Slid up 3 mm by a finger, this part locks a pipette's volume wheel to the handle; slid down, it frees it. Heights are in mm from the counter frame's top, where it rests when free.

- The wheel's stem runs through it: 9.1 to 9.2 mm across below an O-ring at 9.7, and 9.3 to 9.7 mm above. In its groove the O-ring measures 10.1 mm. It should hold the part in both places.
- The wheel has 40 outside teeth, 14.0 to 15.4 mm across, from 18.9 up to its underside at 21.7. One turn is 1 µL.
- The top counter drum reaches up into the part: 14.8 mm across to 0.3, then 12.8 mm to 2.3.
- The handle's bore is 20.7 mm. A slot at its back, 13.7 mm wide, can stop rotation; a spring lies there 11.8 mm from the axis.
- Fingers reach in through side windows 13 mm wide.
- Autoclave at 121 °C, 70% ethanol. 5,000 a year.

The ring has to slide easily, keep from turning and click in two places, with no spring of its own. The existing O-ring does the clicking. Inside the hub the bore narrows from 9.78 to 9.56 mm at a crest, and the O-ring sits 1.5 mm to one side of it or the other. Its squeeze rises from 0.16 to 0.27 mm as the crest passes.

It is moulded in PVDF, which slides well on the stem and bears steam and ethanol.

The hub guides on the stem both above and below the O-ring, so a push from one side does not jam it. It starts 2.7 mm above the ring's lower edge and so stays 0.4 mm clear of the top drum, while the outer skirt drops around it.

Forty pointed inside teeth engage the wheel over 2.7 mm and clear it by 0.3 mm when down. A key 13.3 mm wide runs in the slot with 0.2 mm on each side. That allows about 1.2° of turn either way, or 0.003 µL. Ten grooves around the outside give the finger a hold.

The model, in FreeCAD:

```python
"""Lock ring."""

import FreeCAD as App
import Part
from FreeCAD import Vector
from math import radians, tan

LOCK_TRAVEL = 3
LOCK_END = 68.3
WHEEL = 87
WHEEL_D = 20
SPLINES = 40
SPLINE_ROOT = 7
SPLINE_TIP = 7.7
SPLINE_L = 2.8
DRAG = 75


def polygon(points):
    """A flat face from its corners."""
    return Part.Face(Part.makePolygon(points + points[:1]))


def turned(*points):
    """A body of revolution about z from (radius, height) corners."""
    profile = polygon([Vector(x, 0, z) for x, z in points])
    return profile.revolve(Vector(0, 0, 0), Vector(0, 0, 1), 360)


def spline(root, tip, base, land, z0, z1):
    """One lock tooth along +x, from z0 to z1; that end is a 60 degree point, which cams the wheel into mesh."""
    shoulder = z1 + (z0 - z1) / abs(z0 - z1) / tan(radians(30))
    tooth = polygon([Vector(root, -base / 2, z0), Vector(tip, -land / 2, z0),
                     Vector(tip, land / 2, z0), Vector(root, base / 2, z0)]).extrude(Vector(0, 0, z1 - z0))
    point = polygon([Vector(0, -1, z0), Vector(0, 1, z0), Vector(0, 1, shoulder),
                     Vector(0, 0, z1), Vector(0, -1, shoulder)]).extrude(Vector(10, 0, 0))
    return tooth.common(point)


def make_lock_ring():
    top, crest, r = WHEEL - 0.1 - LOCK_END, DRAG + LOCK_TRAVEL / 2 - LOCK_END, WHEEL_D / 2
    floor, hub, bore = top - SPLINE_L - 0.5, LOCK_TRAVEL - 0.3, SPLINE_TIP + 0.12
    # its hub slides on the wheel's stem at both ends, and the waist between clicks over the O-ring
    ring = turned((8.1, 0), (r - 0.5, 0), (r - 0.5, 3.5), (r, 4), (r, top), (bore, top), (bore, floor), (5.35, floor), (4.95, floor - 0.7), (4.89, crest + 1.2),
                  (4.78, crest), (4.89, crest - 1.2), (4.89, crest - 2.2), (4.69, crest - 3.4), (4.66, hub), (6.2, hub), (6.35, floor - 1.7), (7.9, floor - 1.7))

    tooth = spline(bore + 0.1, SPLINE_ROOT + 0.12, 0.82, 0.26, floor, top)
    ring = ring.fuse([tooth.rotated(Vector(0, 0, 0), Vector(0, 0, 1), (k + 0.5) * 360 / SPLINES)
                      for k in range(SPLINES)]).removeSplitter()

    grooves = []
    for k in range(10):
        z = 5.2 + 1.35 * k
        grooves.append(turned((r - 0.3, z), (r + 0.1, z - 0.45), (r + 0.1, z + 0.45)))
    ring = ring.cut(grooves)

    key = turned((r - 1, 0.5), (r + 1.4, 0.5), (r + 1.4, 3.3), (r - 1, 3.3))
    key = key.common(Part.makeBox(10, 13.3, 10, Vector(-r - 5, -13.3 / 2, -5)))
    return ring.fuse(key).removeSplitter()


result = make_lock_ring()
Part.show(result)
```
